This part joins a toy car's rear gearbox to its front axle and carries the hinge bar for a folding solar panel. Datum: the floor under the rear axle, x forward, z up, sizes in mm.

- Gearbox tongue: 10.5 wide, 2.2 thick, top at z 9.0, tip at x 21.3. Notches: in the tip, 1.2 wide and 1.6 deep; in each side, 0.35 deep with 30 degree flanks, at x 16.6, below z 7.8. A boss of 4.6 diameter hangs under it at x 17. It slides in from behind; a child pulls it out with 10 to 20 N.
- Front shaft: 1.5 diameter at x 36, z 7.5, free to turn. Wheel hubs end 16.25 either side of the middle.
- Hinge bar: 2.8 diameter at x 46, z 15.5. A clip 4.4 wide swings on it through 260 degrees, needs 3.7 radius, and loads it with 22 N at its stops. Folded back, its arm dips to z 9.9 at x 37.
- Two leg sockets, 4 x 3, open upward at x 18.8, 10.15 either side.
- Two round leg holes, 3.1 diameter, open upward at x 36, 13.2 either side.
- Gearbox body reaches x 9.7.
- 200,000 a year.

Three joints have to share one cheap piece, so it is moulded in ABS, with windows above the jaws, shelf and axle lips so that the mould needs no slides.

The tongue runs between two jaws, 4.6 mm long and freed by 1.1 mm slits. They stand 10.41 mm apart, 0.09 tight, with ledges underneath. Nibs 0.3 mm deep with 30 degree flanks give an estimated release at 13 N. A rigid shelf carries the tip, and a 1.16 mm key in its notch keeps the gearbox square.

The shaft turns in 1.7 mm slots, open below. Lips 1.1 mm apart keep it from dropping out, so it goes in from the side. The housing is 31.8 mm wide, which leaves 0.35 mm to each hub.

Two ribs 4.6 mm apart carry the hinge bar beside the clip and locate it sideways. At 22 N the bar sees 22 × 4.6 / 8 / 2.16 = 5.9 MPa. Held only at its legs, 20.4 mm apart, it could see up to 52.

CAD program (FreeCAD, mm):

```python
"""Chassis."""

import FreeCAD as App
import Part
from FreeCAD import Vector
from math import cos, radians, sin, sqrt, tan

RIB = 1.15
DRAFT = 1.0
RIB_DRAFT = 0.6
TIGHT = 0.09
PLAY = 0.2  # clearance of running fits, on the diameter
LEAD = 0.3
REAR_R, FRONT_R, WHEELBASE = 9.0, 7.5, 36.0
SHAFT_D = 1.5
BAR_X, BAR_Z, BAR_D = 46.0, 15.5, 2.8  # the bumper's top bar is the arm's hinge pin
WING_X = 21.3
WING_W = 10.5
WING_T = 2.2
WING_EDGE = 0.4
WING_NOTCH = (1.2, 1.6)
DETENT_X, DETENT_DEPTH, DETENT_H, DETENT_ANGLE = 16.6, 0.3, 0.9, 30  # a nib at each jaw's free end drops into a notch in the wing, and lets go at a pull of 13 N
SILL, DECK = 5.8, 10.4  # lower edge, and top of the spine
BLOCK_X, BLOCK_Y, BLOCK_TOP, BLOCK_R = (13.0, 24.8), 14.0, 12.2, 2.4
LEG_SOCKET_X, LEG_SOCKET_Y = (16.8, 20.8), (8.6, 11.7)
JAW_X, JAW_LEDGE, JAW_SLIT, JAW_BAY_Y = (15.6, 20.2), 0.9, 1.1, 7.5
SHELF_L, SHELF_W, GUIDE_GAP = 1.6, 5.2, 0.02  # a rigid shelf under the wing's tip; the gap at the mouth and at the key
HOUSING_HALF, HOUSING_Y, HOUSING_TOP, HOUSING_SHOULDER = 6.6, 15.9, 13.1, 8.2
WAIST_HALF, WAIST_Y = 5.3, 12.3
AXLE_WINDOW_W, AXLE_WINDOW_Y, AXLE_LIP_GAP = 2.8, (8.7, 10.6), 1.1
LEG_HOLE_D, LEG_HOLE_Y = 3.1, 13.2
DECK_WINDOW = (8.4, 4.8)  # the front clip dips into it
BUMPER_Y, BUMPER_FOOT, BUMPER_R = 10.2, 8.2, 2.3
CHEEK_Y, CHEEK_R, CHEEK_TIP, CHEEK_CHIN, CHEEK_ROOT = 2.3, 2.3, 7.4, 9.2, 7.9
WAIST_FRONT = WHEELBASE + WAIST_HALF
CHEEK_BACK = (BAR_X - CHEEK_R * cos(radians(20)), BAR_Z + CHEEK_R * sin(radians(20)))
JAW_Y, LEDGE_Z = (WING_W - TIGHT) / 2, REAR_R - WING_T + TIGHT / 2
SIDES = (-1, 1)


def prism(x, y, z, lean=DRAFT):
    """A block over the spans x and y that narrows from z[0] to z[1]."""
    inset = tan(radians(lean)) * abs(z[1] - z[0])
    low, high = (0, inset) if z[1] > z[0] else (inset, 0)
    # A wedge tapers along its y axis; the turn takes x to y, y to z and z to x
    wedge = Part.makeWedge(y[0] + low, min(z), x[0] + low, x[0] + high, y[0] + high,
                           y[1] - low, max(z), x[1] - low, x[1] - high, y[1] - high)
    return wedge.rotated(Vector(0, 0, 0), Vector(1, 1, 1), 120)


def post(x, y, d, z, lean=DRAFT):
    """A round post or core pin that narrows from z[0] to z[1]."""
    height = abs(z[1] - z[0])
    return Part.makeCone(d / 2, d / 2 - height * tan(radians(lean)), height, Vector(x, y, z[0]), Vector(0, 0, z[1] - z[0]))


def both(*solids):
    """The solids and their mirror images."""
    # mirror() applies a shape's own placement twice; a compound round the solids has none
    return [*solids, *Part.Compound(list(solids)).mirror(Vector(0, 0, 0), Vector(0, 1, 0)).Solids]


def across(y, *points):
    """The points (x, z) in the plane at y."""
    return [Vector(x, y, z) for x, z in points]


def span(half, middle=0.0):
    return middle - half, middle + half


def detent(side):
    """The wedge that is a jaw's nib; z = 0 on the wing's top."""
    tip, root = WING_W / 2 - DETENT_DEPTH, WING_W / 2 + 0.1
    land = 0.2
    flank = land + (root - tip) / tan(radians(DETENT_ANGLE))
    corners = [(-flank, root), (-land, tip), (land, tip), (flank, root), (-flank, root)]
    outline = Part.makePolygon([Vector(DETENT_X + x, side * y, DETENT_H - WING_T) for x, y in corners])
    return Part.Face(outline).extrude(Vector(0, 0, -DETENT_H))


def end_rims(bar):
    """The edges round both ends of a bar that lies across the car, but for those on the sill."""
    ends = sorted(bar.Faces, key=lambda f: f.CenterOfMass.y)
    return [e for f in (ends[0], ends[-1]) for e in f.Edges if e.CenterOfMass.z > SILL + 0.1]


def side_blocks(inset=0.0):
    """The two blocks behind the front axle, as one bar across; inset gives the room in them."""
    x = BLOCK_X[0] + inset, BLOCK_X[1] - inset
    top = BLOCK_TOP - inset
    bar = prism(x, span(BLOCK_Y - inset), (SILL - inset, top))
    ridges = [e for e in bar.Edges if e.CenterOfMass.z > top - 0.01 and abs(e.CenterOfMass.y) < 0.01]
    bar = bar.makeFillet(BLOCK_R - inset, ridges)
    if not inset:
        bar = bar.makeFillet(1.3, end_rims(bar))
    return bar


def axle_housing(inset=0.0):
    """The arch over the front axle; inset gives the room in it."""
    half, foot = HOUSING_HALF - inset, SILL - inset
    shoulder = half - tan(radians(DRAFT)) * (HOUSING_SHOULDER - foot)
    crown = HOUSING_SHOULDER + (HOUSING_TOP - inset - HOUSING_SHOULDER) * 4 / 3
    left, right = span(shoulder, WHEELBASE)
    y = -HOUSING_Y - 1
    legs = Part.makePolygon(across(y, (left, HOUSING_SHOULDER), (WHEELBASE - half, foot), (WHEELBASE + half, foot), (right, HOUSING_SHOULDER)))
    arch = Part.BezierCurve()
    arch.setPoles(across(y, (right, HOUSING_SHOULDER), (right - 0.12, crown), (left + 0.12, crown), (left, HOUSING_SHOULDER)))
    bar = Part.Face(Part.Wire(legs.Edges + [arch.toShape()])).extrude(Vector(0, -2 * y, 0))
    bar = bar.common(prism(span(20, WHEELBASE), span(HOUSING_Y - inset), (foot, 20)))
    if not inset:
        bar = bar.makeFillet(0.4, end_rims(bar))
    return bar


def bumper():
    half = [(WAIST_FRONT - 0.6, -BUMPER_Y, BUMPER_FOOT), (BAR_X, -BUMPER_Y, BUMPER_FOOT), (BAR_X, -BUMPER_Y, BAR_Z)]
    points = [Vector(*q) for q in half] + [Vector(x, -y, z) for x, y, z in half[::-1]]
    path, start = [], points[0]
    for a, b, c in zip(points, points[1:], points[2:]):
        u, v = (b - a).normalize(), (c - b).normalize()
        bend = b - u * BUMPER_R, b + (v - u) * (BUMPER_R * (1 - sqrt(0.5))), b + v * BUMPER_R
        path += [Part.LineSegment(start, bend[0]).toShape(), Part.Arc(*bend).toShape()]
        start = bend[2]
    path.append(Part.LineSegment(start, points[-1]).toShape())
    section = Part.makeCircle(BAR_D / 2, points[0], Vector(1, 0, 0)).rotated(points[0], Vector(1, 0, 0), -37)
    bar = Part.Wire(path).makePipeShell([Part.Wire(section)], True, False)
    # The hidden quarter of each leg is square, so that the mould needs no slide
    flat = BAR_D / 2 - 0.1
    return bar.fuse(both(prism((BAR_X - flat, BAR_X), (BUMPER_Y - flat, BUMPER_Y), (BUMPER_FOOT + 0.8, BAR_Z - 0.8), lean=0)))


def cheek():
    """One of the two ribs that carry the bumper's bar; their round heads locate the link sideways."""
    upper, lower = (prism(span(10, BAR_X), (CHEEK_Y, CHEEK_Y + RIB + 0.1), (BAR_Z, end), lean=RIB_DRAFT)
                    for end in (BAR_Z + CHEEK_R + 1, SILL))
    nose = (BAR_X + CHEEK_R, BAR_Z)
    y = CHEEK_Y - 1
    sides = Part.makePolygon(across(y, CHEEK_BACK, (WAIST_FRONT + 0.2, DECK), (WAIST_FRONT - 0.6, DECK), (WAIST_FRONT - 0.6, CHEEK_ROOT),
                                    (BAR_X + 0.3, CHEEK_TIP), (BAR_X + CHEEK_R - 0.35, CHEEK_CHIN), nose))
    head = Part.Arc(*across(y, nose, (BAR_X, BAR_Z + CHEEK_R), CHEEK_BACK))
    rib = Part.Face(Part.Wire(sides.Edges + [head.toShape()])).extrude(Vector(0, 3, 0))
    return rib.common(upper.fuse(lower))


def wing_shelf():
    """The shelf under the wing's tip, and the key that enters its notch and holds the pod square."""
    back = WING_X - SHELF_L
    shelf = prism((back, WING_X + 0.5), span(SHELF_W / 2), (SILL, LEDGE_Z))
    # The lead-in is LEAD long and half as high
    x = back + tan(radians(DRAFT)) * (LEDGE_Z - SILL)
    corner = (x - LEAD, LEDGE_Z - LEAD)
    lead_in = Part.makePolygon(across(-SHELF_W, corner, (x + 2 * LEAD, LEDGE_Z + LEAD / 2), (x - LEAD, LEDGE_Z + LEAD / 2), corner))
    shelf = shelf.cut(Part.Face(lead_in).extrude(Vector(0, 2 * SHELF_W, 0)))
    key = prism((back + LEAD, WING_X + 0.5), span(WING_NOTCH[0] / 2 - GUIDE_GAP), (LEDGE_Z, REAR_R - WING_EDGE), lean=RIB_DRAFT)
    key = key.makeChamfer(PLAY, [e for e in key.Edges if e.BoundBox.ZLength > 1 and e.CenterOfMass.x < back + LEAD + 0.1])
    return shelf.fuse(key)


def shelf_window():
    return prism((WING_X - SHELF_L - 0.2, WING_X + 0.1), span(SHELF_W / 2 + 0.2), (DECK + 1, SILL), lean=RIB_DRAFT)


def over_jaws(x, y, floor):
    """Steel that comes down beside the jaws; all of it shares the face that grips the wing."""
    top = BLOCK_TOP + 1
    flare = tan(radians(RIB_DRAFT)) * (top - LEDGE_Z)
    return prism(x, (y[0] - flare, y[1] + flare), (top, floor), lean=RIB_DRAFT)


def chassis_windows():
    """All openings of the chassis that the mould forms from above."""
    # The axle window ends in the half-round seat under the shaft
    axle_window = prism(span(AXLE_WINDOW_W / 2, WHEELBASE), AXLE_WINDOW_Y, (HOUSING_TOP + 0.3, FRONT_R), lean=RIB_DRAFT)
    seat = Part.makeCylinder((SHAFT_D + PLAY) / 2, AXLE_WINDOW_Y[1] - AXLE_WINDOW_Y[0] - 0.2,
                             Vector(WHEELBASE, AXLE_WINDOW_Y[0] + 0.1, FRONT_R), Vector(0, 1, 0))
    inner = JAW_Y - JAW_LEDGE - 0.2
    return [*both(prism(LEG_SOCKET_X, LEG_SOCKET_Y, (BLOCK_TOP + 1, DECK)),
                  over_jaws((JAW_X[0] - 0.5, JAW_X[1] + 0.5), (inner, JAW_Y), LEDGE_Z),
                  *(over_jaws(x, (inner, JAW_BAY_Y - 0.2), SILL) for x in ((JAW_X[0] - JAW_SLIT, JAW_X[0]), (JAW_X[1], JAW_X[1] + JAW_SLIT))),
                  axle_window.fuse(seat), post(WHEELBASE, LEG_HOLE_Y, LEG_HOLE_D, (HOUSING_TOP + 0.3, FRONT_R + 0.3), RIB_DRAFT)),
            shelf_window(), prism(span(DECK_WINDOW[0] / 2, WHEELBASE), span(DECK_WINDOW[1] / 2), (DECK + 1, REAR_R - 0.5))]


below, gap_y, inner_x = SILL - 1, CHEEK_Y + RIB + 0.2, WAIST_HALF - RIB - 0.1

block_room = side_blocks(RIB).cut([
    prism(span(20, WHEELBASE / 2), y, (BLOCK_TOP, below), lean=RIB_DRAFT)
    for y in (span(JAW_Y + RIB + 0.05), *(span(RIB / 2 + 0.05, s * (JAW_BAY_Y + RIB / 2)) for s in SIDES))])

housing_room = axle_housing(RIB)
housing_room = housing_room.common(prism(span(inner_x, WHEELBASE), span(AXLE_WINDOW_Y[1] - 0.2), (below, HOUSING_TOP)))
housing_room = housing_room.cut(prism(span(10, WHEELBASE), span(gap_y + RIB), (HOUSING_TOP, REAR_R)))
housing_room = housing_room.cut(both(prism(span(AXLE_WINDOW_W / 2 + RIB + 0.1, WHEELBASE), (AXLE_WINDOW_Y[0] + 0.4, HOUSING_Y), (HOUSING_TOP, below))))

# The axle slot is open below, round above the shaft
slot_r, slot_y = (SHAFT_D + PLAY) / 2, AXLE_WINDOW_Y[1] - 0.15
slot_left, slot_right = span(slot_r, WHEELBASE)
slot_sides = Part.makePolygon(across(slot_y, (slot_left, FRONT_R), (slot_left, below), (slot_right, below), (slot_right, FRONT_R)))
slot_top = Part.Arc(*across(slot_y, (slot_right, FRONT_R), (WHEELBASE, FRONT_R + slot_r), (slot_left, FRONT_R)))
axle_slot = Part.Face(Part.Wire(slot_sides.Edges + [slot_top.toShape()])).extrude(Vector(0, 6, 0))

end_pockets = [prism(span(0.75, WHEELBASE + s * (inner_x - 0.55)), (AXLE_WINDOW_Y[1] + RIB, HOUSING_Y - RIB), (below, DECK)) for s in SIDES]

p = side_blocks().fuse(axle_housing())
p = p.cut([over_jaws(span(8, sum(BLOCK_X) / 2), span(JAW_Y), DECK), prism(span(8, WHEELBASE), span(gap_y), (HOUSING_TOP + 1, DECK))])
p = p.cut(prism((WHEELBASE - 9, WHEELBASE - WAIST_HALF + 0.1), span(WAIST_Y), (HOUSING_TOP, below)))
p = p.fuse(prism((BLOCK_X[1] - 2.5, WAIST_FRONT + 0.5), span(JAW_Y), (SILL, DECK)))  # the spine
p = p.cut(prism((WAIST_FRONT - 0.1, BAR_X), span(WAIST_Y), (below, HOUSING_TOP)))
p = p.cut([block_room, housing_room, *both(*end_pockets)])
p = p.cut(prism((WING_X + RIB + 0.2, WHEELBASE), span(JAW_Y - RIB), (below, REAR_R)))
# The wing slides in under the deck, through a close mouth and between two springy jaws with ledges and nibs, up to a stop
p = p.cut(prism((BLOCK_X[0] - 1, WING_X + 0.05), span(JAW_Y - 0.1), (below, REAR_R), lean=RIB_DRAFT))
p = p.cut(prism((BLOCK_X[0] - 1, JAW_X[0] - 0.5), span(WING_W / 2 + GUIDE_GAP + 0.04), (below, REAR_R), lean=RIB_DRAFT))
p = p.fuse(both(prism(JAW_X, (JAW_Y - JAW_LEDGE, JAW_Y + 0.3), (LEDGE_Z, SILL), lean=0)))
p = p.fuse([bumper(), *both(cheek())])
p = p.cut(chassis_windows())
p = p.cut(both(axle_slot, prism(span(AXLE_LIP_GAP / 2, WHEELBASE), span(1.4, sum(AXLE_WINDOW_Y) / 2), (below, FRONT_R), lean=0)))
p = p.fuse([wing_shelf(), *(detent(side).translated(Vector(0, 0, REAR_R)) for side in SIDES)])

result = p.removeSplitter()
Part.show(result)
```
